A mobile robot presses each drive wheel to the floor with a coil spring, which is dropped in through a hole in the deck. This part closes the hole and holds the spring's guide from above. Datum: the spring's axis, at the deck's top face.

- Deck: 5 mm aluminium with a 29 mm hole, and M4 threads 21 mm to the left and right of the axis.
- Guide: a 16 mm round bar on the axis, with its end face level with the deck's top and an M4 thread in it.
- Load: the guide pushes up with 330 N when the robot stands on its drive wheels alone. Allow double for knocks.
- Neighbour: a cable grommet with a 31 mm flange, centred 21 mm inboard and 30 mm ahead of the axis. Left and right sides are mirrored.
- Dry indoor use, with some damp from mopped floors.
- 8,000 a year.

The part is a short bridge over a hole, loaded upward in its middle and held at both ends. A flat plate does that, and at 8,000 a year one stroke of a compound die blanks it and pierces its three holes.

With 660 N in the middle of a 42 mm span, the section beside the centre hole is 25.5 mm wide. In 3 mm plate that gives (660 × 42/4)/(25.5 × 3²/6) = 181 MPa. S355 carries this with a factor of almost two.

The plate is 56 × 30 mm. Its width covers the 29 mm hole by 0.5 mm a side, and its length leaves 7 mm beyond each screw's centre. Corners of 14 mm radius pass the grommet's flange with 0.3 mm to spare; a square corner would run into it. The outline is symmetrical, so one piece serves both sides. All three holes are 4.5 mm, for M4. Zinc plating keeps off rust from damp floors.

CAD program (CadQuery, mm):

```python
"""Spring cap. Closes the deck's hole over a spring, and carries its guide."""

import cadquery as cq

CLEAR = {3: 3.4, 4: 4.5, 5: 5.5, 6: 6.6, 8: 9}  # ISO 273 clearance holes
SPRING_CAP = (56, 30, 14)
SPRING_CAP_T = 3
SPRING_CAP_HOLES = 42

length, width, radius = SPRING_CAP

cap = (
    cq.Workplane("XY")
    .rect(length, width)
    .extrude(SPRING_CAP_T)
    .edges("|Z")
    .fillet(radius)
    .faces(">Z")
    .workplane(origin=(0, 0, SPRING_CAP_T))
    .pushPoints([(k * SPRING_CAP_HOLES / 2, 0) for k in (-1, 0, 1)])
    .hole(CLEAR[4])
)

result = cap
```
